On an overhead crane, limit switches hang below steel members. This part holds one switch, and the same part must serve all three places.

- It fixes to the upright side of a steel member. The member's lower edge is the datum; at least 66 mm of flat face lies above it.
- The switch has a case 60 mm wide, 84 mm high and 70 mm deep. Its only fixing is a lug 4 mm thick above the case, with two 6.6 mm holes, 28 mm apart and 18 mm above the case.
- Those holes must sit 34 to 40 mm below the datum, and the case hangs below them.
- The case needs backing over its full height, as it has no lower screw.
- The heaviest switch carries a weight, 4.8 kg in all.
- The crane shakes; the hall is damp.
- 36 a year are needed.

A straight flat does this job: its top laps the member and is welded there, and its lower part backs the switch. Flat bar of 50.8 × 9.5 mm in S235 is stiff enough that 4.8 kg hardly loads it.

The length is 240 mm. The two holes are 100 mm below the top end, so a lap of 60 to 66 mm puts them 34 to 40 mm under the member's edge. Below the holes 140 mm remain. The case ends 102 mm below them, so it is backed over its full height.

The holes are tapped M6 in the bar itself. With a 12 mm screw through the 4 mm lug, 8 mm of thread engages, and no nut has to be held behind the hanger. Sawing, drilling and tapping are the only operations.

The model, in CadQuery:

```python
"""Switch hanger. z = 0 is its lower end and z points up; the member's lower edge lies at z = 174 to 180. The switch sits on the +y face."""

import cadquery as cq

INCH = 25.4
T10 = 9.53
STRAP = (2 * INCH, T10)
SWITCH_H, SWITCH_SCREW, SWITCH_COLUMNS = 120, 6, (-14, 14)
SWITCH_HANGER = 240
SWITCH_HANGER_HOLES = [(x, 20 + SWITCH_H) for x in SWITCH_COLUMNS]

# Threads stand at their major diameter.
holes = (
    cq.Workplane("XZ", origin=(0, T10 / 2, 0))
    .pushPoints(SWITCH_HANGER_HOLES)
    .circle(SWITCH_SCREW / 2)
    .extrude(T10)
)

result = cq.Workplane("XY").rect(*STRAP).extrude(SWITCH_HANGER).cut(holes)
```
